Design the fixed foot of a small six-axis arm, 1,200 a year, used indoors. Datum: foot plane z = 0, waist axis x = y = 0, y rearward.

- Waist reducer: flange Ø115 seats at z 153, spigot Ø90 reaches 27.5 below, twelve M4 screws on Ø102. An O-ring seals the spigot 4 below the flange, and a shaft seal Ø116 x 7 is pressed in above the reducer, its top at z 180. The turning shoulder starts at z 182, Ø132.
- Motor unit: 62 wide, but only Ø44 below z 27, lowest point z 10, hangs from z 157.85 by M5 screws at x ±18, y 111 and 124. It slides 1 mm each way and leaves rearward.
- Mounting plate: M10 threads on a 106 square, Ø6 pins at x ±58, y -32, the one at x 58 with a collar Ø8 x 2 on the plate. The torque wrench head is 28 across.
- Stop pin: Ø12 x 60 at y 76.5, top at z 196.
- Rear plate: at y 142, six M4 screws at x ±39.5, z 18, 82 and 146.
- Bottom disc: Ø119 x 3.42, four M3 screws on Ø111.
- Earth tag: M4 screw, reached from the rear.

Tilting moment: 300 N m working, 1 kN m in a crash.

The base is a hollow column with a motor room behind it, open at the rear. Sand cores form both rooms in one A356 casting, and only joint faces, seats and holes are machined. Walls are 6 mm.

The column grows from Ø114 at the foot to Ø132 under the shoulder. A 14 mm deck at z 139 to 153 carries the reducer in a Ø90 pilot, with M4 threads 8 deep. The motor room is 90 wide outside. Its mouth is 68 wide, so the 62 mm motor unit passes, and slots in the roof give the belt travel.

The foot is 128 square. In a crash a pair of M10 bolts, 117 mm from the opposite edge, takes 1,000 / (2 x 0.117) = 4.3 kN each. The two rear bolts lie close to the motor room, so scallops of 15 mm radius let the wrench in; they leave 4 mm of wall. The stop pin sits 29 mm deep in a boss of its own. A recess 4 deep takes the bottom disc, which stays 0.58 mm clear of the mounting plate. Where it runs under the motor room, whose floor is at z 7, it leaves a lip 3 mm thick, or 2 mm under a sand core that sits 1 mm low. Button heads, 1.65 high under the disc, would need a recess 5.5 deep and leave only 1.5 mm, which such a core all but cuts through. So the disc's designer is asked to countersink all its holes for M3 screws, those of the harness bracket too.

The model, in build123d:

```python
"""Base."""

import math
from collections import namedtuple
from types import SimpleNamespace as Sizes
from build123d import *

J1_SEAM = 181.5
SEAM_GAP = 1
SIDES = (1, -1)
ON_AXIS = ((0, 0),)
DRAFT = 1.3
LEAN = math.tan(math.radians(DRAFT))
STOCK = 1.5  # left on cast faces that are machined
REACH = 100  # the drafted blocks and the facing cuts reach this far to each side of the waist axis
TIGHT = 0.02  # of a dowel in its seat
SLIDING = 0.02
LEAD_IN = 0.5
PITCH = {2: 0.4, 2.5: 0.45, 3: 0.5, 4: 0.7, 5: 0.8, 6: 1, 10: 1.5, 16: 1.5}  # M16 is a fine thread
CLEARANCE = {2: 2.4, 2.5: 2.9, 3: 3.4, 4: 4.5, 5: 5.5, 10: 11}
OUTPUT_PIN = Sizes(d=4, head=6, length=12, sunk=5, collar=())  # clocks the shoulder on the reducer's output; the base does not use it
ZERO = Sizes(d=4, deep=2.5, hole=6)  # at an axis's zero a gauge of this size slips into two holes, or two notches, across its seam
UNIT_25 = Sizes(od=115, flange=9, pcd=102, screws=12, m=4, start=15, body=90, spigot=90, depth=27.5, top=17, output=21, out_from=2.3, out_d=76, out_pcd=57,
                out_angles=range(15, 360, 30), pins=(0,), pin=OUTPUT_PIN, out_m=4, out_depth=6, shaft=35, in_d=42, in_end=-33.5, in_pcd=35.5, bore=29, grams=(1428, 420, 200))
BELT_TRAVEL = 1


def ring(pcd, angles, centre=(0, 0)):
    """Spots on a bolt circle."""
    return [(centre[0] + pcd / 2 * math.cos(math.radians(a)), centre[1] + pcd / 2 * math.sin(math.radians(a))) for a in angles]


def spaced(count, start=0):
    return [start + k * 360 / count for k in range(count)]


def corners(u0, u1, v0, v1, r):
    """The four corner circles of a rounded rectangle."""
    return [(u0 + r, v0 + r, r), (u1 - r, v0 + r, r), (u1 - r, v1 - r, r), (u0 + r, v1 - r, r)]


BASE_TOP, BASE_WALL = J1_SEAM - SEAM_GAP / 2, 6
COLUMN = ((57, 0), (57, 16), (58, 45), (61, 110), (63.5, 150), (66, BASE_TOP))  # radius, height
FOOT, FOOT_HEIGHT, FOOT_CORNER, FOOT_BLEND = 128, 16, 10, 3
BOLT_PITCH, BOLT_SEAT, BOLT_ROOM, SCALLOP_TOP = 106, 14, 15, 85  # room for a torque wrench with a head of 28
BOLTS = [(a * BOLT_PITCH / 2, b * BOLT_PITCH / 2) for a in SIDES for b in SIDES]
FOOT_DOWELS = [(side * 58, -32) for side in SIDES]  # a diamond pin and a round pin
FOOT_PIN = Sizes(d=6, head=6, length=20, sunk=10, collar=(8, 2))  # the diamond pin's collar seats on the bed plate, in a recess of the foot
BOX_HALF, BOX_TOP, BOX_BACK, BOX_CORNER = 45, 165, 142, 8
BOX_FLOOR, BOX_MOUTH, BOX_FRONT, BOX_RIM = 7, 34, 66, 8
DECK = (139, 153)  # carries the J1 reducer
BAY_PLAY = 1  # round a reducer's flange, on the diameter
J1_MOTOR_FACE = 105
MOTOR_PLATE = Sizes(t=6.35, half=31, front=43, back=129, corner=5)  # plate and posts are aluminium, and lead the motor's heat into the casting
POST = Sizes(length=46.5, section=(15.875, 22.225), m=5, thread=11, seat=164, seat_width=11.14, places=[(side * 18, 117.5) for side in SIDES], holes=[(0, side * 6.5) for side in SIDES])
POST_SPOTS = [(x + u, y + v) for x, y in POST.places for u, v in POST.holes]
CEILING = J1_MOTOR_FACE + MOTOR_PLATE.t + POST.length
J1_STOP = Sizes(at=(0, 76.5), pin=12, length=60, foot=136, seat=165, sleeve=15, sleeve_length=15, boss=12)
BOTTOM_PLATE = Sizes(d=119, t=3.42, recess=4, spots=ring(111, spaced(4, 45)))  # its screws must be countersunk, so that the recess leaves 3 under the motor room
REAR_PLATE = Sizes(t=4.76, margin=0.5, spots=[(side * 39.5, z) for side in SIDES for z in (18, 82, 146)])
EARTH_LUG = Sizes(at=(-29.5, 16), edge=-25, top=22, back=116, face=128, m=4, thread=8.5)  # cast into the box, beside the round lower end of the J1 motor on its way out


def at(side, height, spot=(0, 0)):
    """A place whose z looks out of one side, such as "-X"; spot lies on the two other axes."""
    k, normal = "XYZ".index(side[1]), [0, 0, 0]
    origin = [*spot[:k], height, *spot[k:]]
    normal[k] = int(side[0] + "1")
    return Plane(origin, x_dir=(1, 0, 0) if k else (0, 1, 0), z_dir=normal).location


def tangents(circles):
    """The direction from each circle's centre to the tangent that leads on to the next circle."""
    return [math.atan2(b[1] - a[1], b[0] - a[0]) - math.acos((a[2] - b[2]) / math.dist(a[:2], b[:2])) for a, b in zip(circles, [*circles[1:], circles[0]])]


def hull(circles):
    """The face stretched round circles (u, v, radius), which are listed anticlockwise."""
    def rim(circle, way):
        return Vector(circle[0] + circle[2] * math.cos(way), circle[1] + circle[2] * math.sin(way))

    if len(circles) == 1:
        return Face(Wire.make_circle(circles[0][2], Plane((*circles[0][:2], 0))))
    ways, edges = tangents(circles), []
    for circle, after, start, end in zip(circles, [*circles[1:], circles[0]], [ways[-1], *ways], ways):
        edges.append(Edge.make_three_point_arc(rim(circle, start), rim(circle, start + (end - start) % math.tau / 2), rim(circle, end)))
        edges.append(Edge.make_line(rim(circle, end), rim(after, end)))
    return Face(Wire(edges))


def arc_slot(centre, radius, start, sweep, width):
    angles = (start, start + sweep / 2, start + sweep)
    outer, inner = ring(2 * radius + width, angles, centre), ring(2 * radius - width, angles, centre)
    first, _, last = ring(2 * radius, angles, centre)
    return Face(Wire([Edge.make_three_point_arc(*points) for points in (
        outer, (outer[2], *ring(width, [start + sweep + 90], last), inner[2]), inner[::-1], (inner[0], *ring(width, [start - 90], first), outer[0]))]))


def prism(axis, face, start, end):
    plane, way = {"X": (Plane.YZ, Vector(1, 0, 0)), "Y": (Plane.XZ, Vector(0, 1, 0)), "Z": (Plane.XY, Vector(0, 0, 1))}[axis]
    return Solid.extrude(Pos(way * start) * (plane * face), way * (end - start))


def spun(axis, profile, spot=(0, 0)):
    """A solid of revolution through (radius, height) points."""
    return at("+" + axis, 0, spot) * Solid.revolve(Face(Wire.make_polygon([(r, 0, h) for r, h in profile])), 360, Axis.Z)


def block(x, y, z):
    return Solid.make_box(x[1] - x[0], y[1] - y[0], z[1] - z[0], Plane((x[0], y[0], z[0])))


def drafted(pull, across, z, way=1):
    """A block that narrows both ways from the parting plane; with way -1 it widens, as a cutter."""
    def outline(height):
        lean = way * LEAN * abs(height)
        points = [(across[0] + lean, z[0] + lean), (across[1] - lean, z[0] + lean), (across[1] - lean, z[1] - lean), (across[0] + lean, z[1] - lean)]
        return Wire.make_polygon([(height, u, v) if pull == "X" else (u, height, v) for u, v in points])

    return Solid.make_loft([outline(height) for height in (-REACH, 0, REACH)], ruled=True)


Cut = namedtuple("Cut", "name kind axis top floor size spots fine", defaults=[ON_AXIS, None])


def pitch_of(cut):
    return cut.fine or PITCH[cut.size]


def cutters(cut):
    """The solids that a feature takes away."""
    _, kind, axis, top, floor, size, spots, _ = cut
    way = 1 if top > floor else -1
    if kind in ("face", "pocket", "back pocket"):
        return [prism(axis, Pos(*spot) * hull(size), top, floor) for spot in spots]
    if kind in ("groove", "back groove"):
        return [prism(axis, arc_slot(spot, *size), top, floor) for spot in spots]
    if kind == "ring":
        profile = [(size[0] / 2, top), (size[1] / 2, top), (size[1] / 2, floor), (size[0] / 2, floor)]
    elif kind == "bore":
        profile = [(0, top), (size / 2 + LEAD_IN, top), (size / 2, top - way * LEAD_IN), (size / 2, floor), (0, floor)]
    elif kind == "bevel":
        profile = [(size / 2 - abs(top - floor), top), (size / 2 + 1, top), (size / 2 + 1, floor), (size / 2, floor)]
    elif kind == "ream":
        drilled, bottom = round(size - 0.2, 1) / 2, floor - way * 0.6
        profile = [(0, top), (size / 2 + 0.3, top), (size / 2, top - way * 0.3), (size / 2, floor), (drilled, floor), (drilled, bottom), (0, bottom)]
    elif kind == "tap":
        core, bottom = (size - pitch_of(cut)) / 2, floor - way * 2 * pitch_of(cut)
        profile = [(0, top), (size / 2, top), (size / 2, floor), (core, floor), (core, bottom), (0, bottom)]
    elif kind == "sink":
        profile = [(0, top), (size / 2, top), (size / 2, floor), (0, floor - way * size / 2)]
    else:
        profile = [(0, top), (size / 2, top), (size / 2, floor), (0, floor)]
    return [spun(axis, profile, spot) for spot in spots]


def machine(cuts):
    """Takes features out of the part that is being built."""
    add([solid for cut in cuts for solid in cutters(cut)], mode=Mode.SUBTRACT)


def flange_spots(unit, centre=(0, 0)):
    return ring(unit.pcd, spaced(unit.screws, unit.start), centre)


def zero_notch(start, end, inner, outer, spots=ON_AXIS, toward=180):
    """Half of the notch across a seam, by default on the -x side."""
    return Cut("zero notch", "pocket", "Z", start, end, [(*ring(2 * r + ZERO.d, [toward])[0], ZERO.d / 2) for r in (outer, inner)], spots)


def slot(d):
    """A slot along v that lets a motor move to tighten its belt."""
    return [(0, -BELT_TRAVEL, d / 2), (0, BELT_TRAVEL, d / 2)]


def base_blank():
    half, rise = FOOT / 2, LEAN * FOOT / 2
    with BuildPart() as base:
        with BuildSketch(Plane.XZ):
            with BuildLine():
                flank = Spline(COLUMN[1:])
                Polyline(flank @ 1, (COLUMN[-1][0], BASE_TOP + 5), (0, BASE_TOP + 5), (0, -5), (COLUMN[0][0], -5), flank @ 0)
            make_face()
        revolve(axis=Axis.Z)
        with BuildSketch(Plane.XY.offset(-5)) as plan:
            Polygon((half, -half), (half, half), (0, half + rise), (-half, half), (-half, -half), (0, -half - rise), align=None)
            fillet([v for v in plan.vertices() if abs(v.X) > 1], FOOT_CORNER)
        add(extrude(amount=2 * FOOT_HEIGHT, mode=Mode.PRIVATE) & drafted("X", (-FOOT, FOOT), (-FOOT, FOOT_HEIGHT + rise)))
        with BuildSketch(Plane.XZ) as box:
            Polygon((-BOX_HALF, -5), (BOX_HALF, -5), (BOX_HALF, BOX_TOP), (0, BOX_TOP + LEAN * BOX_HALF), (-BOX_HALF, BOX_TOP), align=None)
            fillet([v for v in box.vertices() if abs(v.X) > 1 and v.Y > 0], BOX_CORNER)
        extrude(amount=-BOX_BACK - 5)
        for side in SIDES:  # room for the rear bolts
            add(spun("Z", [(0, FOOT_HEIGHT + 1), (BOLT_ROOM, FOOT_HEIGHT + 1.5), (BOLT_ROOM, SCALLOP_TOP), (0, SCALLOP_TOP + BOLT_ROOM)],
                     (side * BOLT_PITCH / 2, BOLT_PITCH / 2)), mode=Mode.SUBTRACT)
        add(drafted("X", (-FOOT, BOX_BACK + 2 * STOCK), (-2 * STOCK - 0.5, BASE_TOP + 2 * STOCK + 0.5)), mode=Mode.INTERSECT)
        fillet(base.edges().filter_by(GeomType.BSPLINE).filter_by_position(Axis.Z, FOOT_HEIGHT, FOOT_HEIGHT + 2).sort_by(SortBy.LENGTH)[-2:], FOOT_BLEND)
    return base.part


def base_cores():
    inside = [(r - BASE_WALL, z) for r, z in COLUMN[1:4]]
    eye, bay, roof = UNIT_25.spigot / 2 - 2, UNIT_25.od / 2 - 1, CEILING - STOCK
    column = spun("Z", [(0, -40), (inside[0][0], -40), *inside, (inside[-1][0] + 1, DECK[0] - 6), (inside[-1][0] - 4, DECK[0]), (eye, DECK[0]),
                        (eye, DECK[1] + STOCK), (bay, DECK[1] + STOCK), (bay, BASE_TOP + 40), (0, BASE_TOP + 40)])
    mouth = prism("Y", hull(corners(-BOX_MOUTH, BOX_MOUTH, BOX_FLOOR, roof, 6)), BOX_FRONT, BOX_BACK + 40)
    rooms = [prism("Y", hull(corners(-BOX_MOUTH, BOX_MOUTH, BOX_FLOOR, DECK[0] - 1, 6)), 20, BOX_FRONT + 4),
             prism("Y", hull(corners(BASE_WALL - BOX_HALF, BOX_HALF - BASE_WALL, BOX_FLOOR, roof, 6)), BOX_FRONT + 2, BOX_BACK - BOX_RIM)]
    boss = prism("Z", hull([(0, BOX_FRONT, J1_STOP.boss), (*J1_STOP.at, J1_STOP.boss)]), J1_STOP.foot - 5, BOX_TOP)  # for the stop pin
    lug = block((-BOX_HALF, EARTH_LUG.edge), (EARTH_LUG.back, EARTH_LUG.face + STOCK), (0, EARTH_LUG.top))
    return [room.cut(boss, lug) for room in rooms], [column.cut(boss), mouth.cut(boss, lug)]


BASE_CUTS = [
    Cut("foot", "face", "Z", -5, 0, corners(-REACH, REACH, -REACH, BOX_BACK + 30, 1)),
    Cut("plate recess", "bore", "Z", 0, BOTTOM_PLATE.recess, BOTTOM_PLATE.d + 1),
    Cut("plate screws", "tap", "Z", BOTTOM_PLATE.recess, BOTTOM_PLATE.recess + 5.5, 3, BOTTOM_PLATE.spots),
    Cut("bolt holes", "drill", "Z", 0, FOOT_HEIGHT + 1, CLEARANCE[10], BOLTS),
    Cut("collar recess", "flat", "Z", 0, FOOT_PIN.collar[1] + 0.5, FOOT_PIN.collar[0] + 0.5, FOOT_DOWELS[:1]),
    Cut("locating holes", "ream", "Z", 0, FOOT_HEIGHT + 1, FOOT_PIN.head + SLIDING, FOOT_DOWELS),
    Cut("top", "face", "Z", BASE_TOP + 5, BASE_TOP, corners(-REACH, REACH, -REACH, REACH, 1)),
    Cut("reducer bay", "bore", "Z", BASE_TOP, DECK[1], UNIT_25.od + BAY_PLAY),
    Cut("reducer pilot", "bore", "Z", DECK[1], DECK[0] - 1, UNIT_25.spigot),
    Cut("reducer screws", "tap", "Z", DECK[1], DECK[1] - 8, UNIT_25.m, flange_spots(UNIT_25)),
    Cut("stop pin seat", "flat", "Z", BOX_TOP + 2, J1_STOP.seat, J1_STOP.sleeve, [J1_STOP.at]),
    Cut("stop pin", "ream", "Z", J1_STOP.seat, J1_STOP.foot, J1_STOP.pin - TIGHT, [J1_STOP.at]),
    zero_notch(BASE_TOP, BASE_TOP - ZERO.deep, COLUMN[-1][0] - 5, COLUMN[-1][0] + 1),
    Cut("post screw seats", "pocket", "Z", BOX_TOP + 2, POST.seat, [(u, v + math.copysign(BELT_TRAVEL, v), POST.seat_width / 2) for u, v in POST.holes], POST.places),
    Cut("post slots", "pocket", "Z", POST.seat, CEILING - 2, slot(CLEARANCE[POST.m] + 0.1), POST_SPOTS),
    Cut("back", "face", "Y", BOX_BACK + 5, BOX_BACK, corners(-REACH, REACH, -30, BASE_TOP + 20, 1)),
    Cut("post seat", "pocket", "Y", BOX_BACK, POST.places[0][1] - POST.section[1] / 2 - 2, corners(1 - BOX_MOUTH, BOX_MOUTH - 1, CEILING - 14, CEILING, 6.5)),
    Cut("plate screws", "tap", "Y", BOX_BACK, BOX_BACK - BOX_RIM - 1, 4, REAR_PLATE.spots),
    Cut("earth lug", "pocket", "Y", EARTH_LUG.face + 2 * STOCK, EARTH_LUG.face, corners(-4.2, 9, -4.5, 11, 3.3), [EARTH_LUG.at]),
    Cut("earth screw", "tap", "Y", EARTH_LUG.face, EARTH_LUG.face - EARTH_LUG.thread, EARTH_LUG.m, [EARTH_LUG.at]),
    *(Cut("bolt seat", "pocket", "X", side * (FOOT / 2 + 1), side * (BOLT_PITCH / 2 - 8.5), corners(y0, y1, BOLT_SEAT, BOLT_SEAT + 12, 3.3))  # cut from the side, under the column
      for side in SIDES for y0, y1 in ((-FOOT / 2 - 5, 11.5 - BOLT_PITCH / 2), (BOLT_PITCH / 2 - 11.5, BOLT_PITCH / 2 + 11.5)))]
blank = base_blank()
cores = base_cores()
cuts = BASE_CUTS

rooms, ports = cores
with BuildPart() as link:
    add(blank)
    for core in rooms + ports:
        add(core, mode=Mode.SUBTRACT)
    machine([cut for cut in cuts if cut.kind == "face"])
    machine([cut for cut in cuts if cut.kind != "face"])

result = link.part
```
